Between two clips, a robot's cable harness runs open along the flat back of its lower arm, where weld spatter and passing parts can hit it. The clips are 12 mm wide, with their centres 112 mm above and below a common midpoint, and hold a harness of up to 19 mm centred 12 mm off the surface; beneath it the arm has a pocket 54 mm wide that reaches 95 mm each way from the midpoint, with flat, solid metal beside it out to 55 mm from the centreline. We need 1,500 guards a year, and the harness must be easy to get at.

Spatter rules out plastic, and a knock should dent the guard before it reaches the cables, so I use 1.5 mm DC01 sheet, painted. Folded to a hat section it is stiff along its length without ribs or welds.

The channel is 42.5 mm wide and 27 mm high inside. The harness reaches 21.5 mm off the arm, so it has about 6 mm above it and can move a little as the arm swings. The guard is 204 mm long and ends 4 mm short of each clip, so either clip can be opened with the guard in place.

The brims reach 46 mm from the centreline, past the pocket's edge at 27 mm and onto solid metal. Four M5 screws go in there, 37 mm out and 70 mm from the midpoint, and take the guard off in a minute. The brims are folded first, while the sheet still lies flat in the press. All bends have an inside radius of one thickness.

CAD program (FreeCAD, mm):

```python
"""Arm guard. Z runs up the arm and Y off its back; the midpoint between the clips, on the arm's surface, is at x = 0, y = 155, z = 330."""

import FreeCAD as App
import Part
from FreeCAD import Vector

CLEARANCE = {3: 3.4, 4: 4.5, 5: 5.5, 6: 6.6, 8: 9, 10: 11, 12: 13.5}


def grid(firsts, seconds):
    return tuple((a, b) for a in firsts for b in seconds)


ARM_BACK = 155
GUARD_Z, GUARD_HALF, GUARD_BRIM, GUARD_HEIGHT, GUARD_SHEET = (228, 432), 22, 46, 28, 1.5
GUARD_BOLTS = grid((-37, 37), (GUARD_Z[0] + 32, GUARD_Z[1] - 32))  # M5, at (x, z)
GUARD_SIDE = [(GUARD_BRIM, ARM_BACK + GUARD_SHEET / 2), (GUARD_HALF, ARM_BACK + GUARD_SHEET / 2), (GUARD_HALF, ARM_BACK + GUARD_HEIGHT)]
ARM_GUARD = (GUARD_SIDE + [(-x, y) for x, y in reversed(GUARD_SIDE)], GUARD_SHEET, GUARD_Z)


def folded(corners, thickness, span):
    """A strip along z whose middle line runs through corners (x, y); each bend is square and has an inner radius of one thickness."""
    radius = 1.5 * thickness
    points = [Vector(x, y, span[0]) for x, y in corners]
    ways = [(b - a).normalize() for a, b in zip(points, points[1:])]
    last = len(ways) - 1

    sides = []
    for offset in (thickness / 2, -thickness / 2):
        lines = []
        for i, way in enumerate(ways):
            shift = Vector(0, 0, 1).cross(way) * offset
            start = points[i] + shift + way * (radius if i > 0 else 0)
            end = points[i + 1] + shift - way * (radius if i < last else 0)
            lines.append((start, end))

        edges = []
        for i, (start, end) in enumerate(lines):
            edges.append(Part.LineSegment(start, end).toShape())
            if i < last:
                inward = ways[i + 1] - ways[i]
                centre = points[i + 1] + inward * radius
                middle = centre - inward.normalize() * (end - centre).Length
                edges.append(Part.Arc(end, middle, lines[i + 1][0]).toShape())
        sides.append((edges, lines[0][0], lines[-1][1]))

    (left, left_start, left_end), (right, right_start, right_end) = sides
    outline = left + [Part.LineSegment(left_end, right_end).toShape()]
    outline += right[::-1] + [Part.LineSegment(right_start, left_start).toShape()]
    return Part.Face(Part.Wire(outline)).extrude(Vector(0, 0, span[1] - span[0]))


holes = [
    Part.makeCylinder(CLEARANCE[5] / 2, GUARD_SHEET, Vector(x, ARM_BACK, z), Vector(0, 1, 0))
    for x, z in GUARD_BOLTS
]

result = folded(*ARM_GUARD).cut(holes)
Part.show(result)
```
